Each jaw of a gripper has two fingers side by side, which hang from links and end in a shared rubber pad. The datum is the upper pin. The lower pin lies 43 mm toward the gripper's middle and 60 mm down; both are 10 mm thick and turn under load. The links' forks are 15.8 mm wide. The pad's pocket opens upward 110 mm below the datum and 83 mm toward the middle. It is 22.4 by 15.4 mm at its mouth, about 1 mm less at the bottom, and 52 mm deep, with the long side along the closing direction. The gripped part pushes outward with up to 1,250 N per finger, 143 mm below the datum. The jaws hold up to 220 kg by friction, so the part's weight also pulls each finger down with up to 540 N at the pad's face, 108 mm toward the middle. The pins then load a finger with up to 4.5 kN each. Dust and oil mist are usual. Four fingers go into each of 1,000 grippers a year.

The two pins and the pad lie in one plane, so the finger is a plate. The forks allow 15.8 mm and I use 15 mm of 6061-T6, laser-cut, with both holes reamed in a jig so that all fingers match.

The body is a slanting strip about 32 mm wide that takes in both pins and runs on to the pad. At the lower pin the push, 83 mm below, makes 104 Nm, and the weight, 65 mm to the side, adds 35 Nm: together about 57 MPa with the hole taken out. Just above the tang the strip is only 20 mm wide and sees about 65 MPa.

The holes are 12 mm for pressed-in bronze bushes, since the pins turn here. In the plate 4,500 / (12 × 15) = 25 MPa is light.

Below, a tang 22 mm wide and 52 mm long fills the pad's pocket and is glued in. It turns straight down, so that the pad stands upright while the strip above leans outward, clear of the part.

CAD program (OpenSCAD, mm):

```openscad
// Finger.

$fn = 96;

OUTER_PIVOT = [108, -300];
INNER_PIVOT = [65, -360];
FINGER_T = 15;
TIP_IN = 83;
TIP_DROP = 110;
FINGER_PIN = 10;

SECOND_KNUCKLE = INNER_PIVOT - OUTER_PIVOT;
TANG = 11;
TANG_L = 52;
FINGER = [
    [-3, 21, 14],
    [-TIP_IN - TANG, -TIP_DROP + 6, 12],
    [-TIP_IN - TANG, -TIP_DROP - TANG_L, 4],
    [-TIP_IN + TANG, -TIP_DROP - TANG_L, 4],
    [-TIP_IN + TANG, -TIP_DROP + 2, 4],
    [SECOND_KNUCKLE.x + 9, SECOND_KNUCKLE.y - 16, 20],
    [22, 3, 14]
];

eps = 1;

function unit(v) = v / norm(v);

// The arc of radius p[2] that rounds the corner p.
function corner(before, p, after) =
    let (
        r = p[2],
        a = unit([p.x - before.x, p.y - before.y]),
        b = unit([after.x - p.x, after.y - p.y]),
        turn = atan2(a.x * b.y - a.y * b.x, a * b),
        side = sign(turn),
        leg = r * tan(abs(turn) / 2),
        centre = [p.x, p.y] - a * leg + side * r * [-a.y, a.x],
        start = atan2(a.y, a.x) - 90 * side,
        steps = ceil($fn * abs(turn) / 360)
    )
    [for (i = [0:steps])
        let (angle = start + turn * i / steps)
        centre + r * [cos(angle), sin(angle)]];

// A face through the points [x, y, corner radius].
module outline(points) {
    n = len(points);
    polygon([
        for (i = [0:n - 1])
            each corner(points[(i + n - 1) % n], points[i], points[(i + 1) % n])
    ]);
}

difference() {
    linear_extrude(FINGER_T)
        outline(FINGER);

    for (place = [[0, 0], SECOND_KNUCKLE])
        translate([place.x, place.y, -eps])
            cylinder(d = FINGER_PIN + 2, h = FINGER_T + 2 * eps);
}
```
